On each side of an indoor load carrier, a wheel beam rocks 1.6 degrees each way about a fixed axle. Please design that axle; we use 800 a year.

It stands between two steel plates, 6 mm thick, whose facing surfaces are 80 mm apart. Each plate has an 11 mm hole on the axle's line. The beam's hub fills the gap and runs on two polymer plain bushes with a 20 mm bore, one at each end. The axle must not turn in the plates.

The wheel stands outboard, so the bushes are loaded unevenly. Measured from the inner plate, the worst shock is 3,700 N upwards at 68 mm and 1,450 N downwards at 12 mm. Nobody will grease it, and there is floor dust about.

Unlubricated polymer bushes want a hard, smooth partner, so I cut the axle from ground, surface-hardened 20 mm shafting. The running surface is bought finished; the lathe only faces it to 80 mm, breaks the edges by 0.5 and threads the ends.

The plates' 11 mm holes suit an M10 screw from each side, which clamps the axle end-on and keeps it from turning. The outer end carries (3,700 × 68 − 1,450 × 12) / 80 = 2.9 kN. A screw tightened to 25 kN holds 0.12 × 25 = 3.0 kN by friction, which is only just enough: a slacker screw or paint on the plate would use up the margin. The axle's end can then slip until the screw's shank meets the edge of its hole. The shank stands that, as 2.9 kN over the thread's 58 mm² is 50 MPa. Repeated slips could work the screws loose, though, so both go in with medium threadlocker. The inner end carries only 0.7 kN and still keeps the axle from turning: its friction holds about 3.0 kN × 7.8 mm = 23 N m, while the dry bushes, at a friction of 0.2, drag with 0.2 × (3.7 + 1.45) kN × 10 mm = 10 N m. Each thread is 23 deep, in a core hole of 27, and 26 mm stays solid in the middle.

Bending is mild: 2.9 kN × 12 mm = 35 N m, which gives 48 MPa in the section with the thread through it.

The model, in CadQuery:

```python
"""Pivot axle. Stands still, clamped between the two plates; z = 0 is at the inner plate."""

import cadquery as cq

PIVOT_D = 20
PIVOT_L = 80
PIVOT_THREAD = 23

axle = (
    cq.Workplane("XY")
    .circle(PIVOT_D / 2)
    .extrude(PIVOT_L)
    .edges("%CIRCLE")
    .chamfer(0.5)
)
for end in (">Z", "<Z"):
    axle = axle.faces(end).workplane().cskHole(10, 2 * 6, 90, depth=PIVOT_THREAD)
    axle = axle.faces(end).workplane().hole(8.5, PIVOT_THREAD + 4)

result = axle
```
